- Carries a small oil lubricator and two oil distributors on a gantry's slide, above the boom it runs along.
- Datum: the slide's upright face, and the boom's flat top, which passes beneath and must not be touched. The slide's upper edge is 65 mm above the boom. Left and right are as seen looking out from the slide.
- Fixing: two M8 screws into the slide, 90 mm apart, 50 mm above the boom.
- Lubricator: base 60 × 250 mm, 24 thick, its long middle line 257.5 mm out; two M6 × 30 screws, 45 mm to the left and 42 mm to the right of centre.
- Distributors: 20 mm high, middles 67.5 and 167.5 mm out, 80 mm left and 20 mm right of centre; two M6 × 30 each, 64 mm apart, in line outward.
- About 2.5 kg in all. 20 a year.

There is no room for a bracket below, because the boom passes there. So the sheet is an L with its short leg turned up against the slide. The leg is 55 mm high and ends level with the slide's upper edge, which leaves 10 mm between shelf and boom. The distributors' screws come out 4 mm below the shelf and still clear the boom by 6.

Weight decides nothing: 25 N at 257.5 mm and the shelf's own 41 N at 131 mm give 8 MPa. The 6 mm thickness is there for the six M6 threads, which get one diameter of steel and need no nuts in that narrow gap.

The shelf reaches 300 mm out and is 260 mm wide, just past the lubricator's base. S235 sheet is laser-cut, bent once with an inside radius of 8 mm, tapped and tumbled. The two M8 screws pass through 9 mm holes.

The model, in build123d:

```python
"""Pump shelf.

The origin lies on the slide's face, midway between the two M8 screws and level with the shelf's underside, 10 mm above the boom.
x points out from the slide, y to the left and z up. PUMP_SHELF_AT is the origin's place in the gantry.
"""

from collections import namedtuple
from build123d import *

X, Y, Z = Vector(1, 0, 0), Vector(0, 1, 0), Vector(0, 0, 1)


def on(origin, x=X, z=Z):
    """A place whose own x and z point the given ways."""
    return Location(Plane(origin=tuple(origin), x_dir=x, z_dir=z))


def spots(place, points, z=0):
    return [place * Pos(u, v, z) for u, v in points]


def grid(us, vs):
    return [(u, v) for u in us for v in vs]


def pair(half):
    return (-half, half)


CLEAR = {6: 6.6, 8: 9, 10: 11, 12: 13.5, 20: 22}
RAIL_SHOULDER = 5.5
SEAT_T = 20 - RAIL_SHOULDER  # the bar between boom and guide rail
Guide = namedtuple("Guide", "width high waist pitch screw head sink total gap flange_w body_w flange_t length steel holes thread")
GUIDE_35 = Guide(34, 29, 25, 80, 8, 14, 12, 48, 7.5, 100, 68, 18, 112.4, 80, (62, 82), 10)  # profile rail 35, flanged block
BOOM_X = -280
BOOM_TUBE = (250, 250, 10, 12)
PUMP_X, PUMP_Y, PUMP_SHELF, PUMP_SHELF_Z = -350, -1720, (300, 55, 260), 3795
OIL_BOLTS = grid((0,), pair(32))
SHELF_OIL = ((-160, -1800), (-260, -1700))
STAND_T = 6
STAND_R = 8
BOOM_FACE = BOOM_X + BOOM_TUBE[0] / 2
SLIDE_GAP = SEAT_T + GUIDE_35.total
SADDLE_IN = BOOM_FACE + SLIDE_GAP
PUMP_SHELF_AT = on((SADDLE_IN, PUMP_Y, PUMP_SHELF_Z), -X)
PUMP_SHELF_SCREWS = [PUMP_SHELF_AT * on((STAND_T, v, 40), Y, X) for v in pair(45)]
PUMP_AT = Pos(PUMP_X, PUMP_Y, PUMP_SHELF_Z + STAND_T)
PUMP_BOLTS = grid((0,), (-45, 42))
SHELF_OIL_BARS = [on((*point, PUMP_SHELF_Z + STAND_T), Y) for point in SHELF_OIL]  # the two oil distributors


def screws_of(places, points, z):
    return [screw for place in places for screw in spots(place, points, z)]


def holes(piece_at, places, d, reach=None):
    """Holes on the axes of those places, in the piece that stands at piece_at; right through, or reach each way."""
    with Locations(*(piece_at.inverse() * place for place in places)):
        Hole(d / 2, reach)


Fold = namedtuple("Fold", "plane line thickness radius width")


def bent(plane, line, thickness, radius, width):
    """Sheet of one thickness whose middle follows the line, rounded at its bends, width along the plane's normal."""
    with BuildPart() as part:
        with BuildSketch(plane):
            with BuildLine():
                FilletPolyline(*line, radius=radius + thickness / 2)
            trace(line_width=thickness)
        extrude(amount=width / 2, both=True)
    return part.part


def pump_shelf_fold():
    (reach, height, width), mid = PUMP_SHELF, STAND_T / 2
    return Fold(Plane.XZ, [(mid, height), (mid, mid), (reach, mid)], STAND_T, STAND_R, width)


with BuildPart() as part:
    add(bent(*pump_shelf_fold()))
    holes(PUMP_SHELF_AT, PUMP_SHELF_SCREWS, CLEAR[8], 2 * STAND_T)
    holes(PUMP_SHELF_AT, spots(PUMP_AT, PUMP_BOLTS) + screws_of(SHELF_OIL_BARS, OIL_BOLTS, 0), 6)

result = part.part
```
